The user reads the oil level of our bench vacuum pump through this pane while the pump runs.

It covers an upright slot, 15 × 74 mm with round ends, from inside the oil case. All positions are from the slot's centre and the wall's inner face. A rim round the pane leaves 26 × 86 mm at the wall, with corners of 4.5 mm radius. A gasket lies on each side of it, 2 mm thick when free and in need of about 20% squeeze. Both gaskets have the slot's opening and will follow the pane's outline. A clamping plate comes to a stop 6.2 mm from the wall.

Inside are mineral oil and its mist at up to 90 °C and 0.1 bar over the room's pressure. A cold start can be at 12 °C. The level must stay readable after years in hot oil. Quantity: 2,000 a year.

The pane has to stay clear in oil at 90 °C, and it warms from 12 °C at each cold start. I choose borosilicate glass: oil doesn't cloud it, and its low expansion suits the change in temperature. It is cut from sheet and its edges are ground.

The thickness follows from the stack. Two gaskets squeezed from 2 to 1.6 mm leave 6.2 − 3.2 = 3 mm. That is ample for the pressure: across the 15 mm slot, 0.75 × 0.01 × 15² / 3² gives about 0.2 MPa.

At 25 × 85 mm the pane overlaps the slot by 5 mm at the sides and 5.5 mm at the ends, which is the width of the seal. When centred, it keeps 0.5 mm free of the rim all round. Nothing centres it, so its edge may lie against the rim on one side, but with 1 mm of play in all the metal can't grip it. The corners have a 4 mm radius. Both gaskets bear on the same area, so the clamping force goes straight through the glass and doesn't bend it.

CAD program (build123d, mm):

```python
"""Sight glass.

The origin is on the slot's centre line, on the pane's face towards the wall,
1.6 mm from the wall's inner face. Y runs along the slot, Z into the oil case.
"""

from build123d import *

GLASS_W = 25
GLASS_H = 85
GLASS_T = 3


def prism(plane, outline, length, draft=0, radius=0):
    """The outline drawn off the plane; it narrows by the draft."""
    with BuildPart() as part:
        with BuildSketch(plane) as sketch:
            Polygon(*outline, align=None)
            if radius:
                fillet(sketch.vertices(), radius)
        face, way = sketch.sketch.face(), plane.z_dir * length
        add(extrude(face if face.normal_at().dot(way) > 0 else -face, abs(length), taper=draft, mode=Mode.PRIVATE))
    return part.part


def oblong(w, h, u=0, v=0):
    return [(u - w / 2, v - h / 2), (u + w / 2, v - h / 2), (u + w / 2, v + h / 2), (u - w / 2, v + h / 2)]


w = GLASS_W
h = GLASS_H
t = GLASS_T
radius = 4

result = prism(Plane.XY, oblong(w, h), t, radius=radius)
```
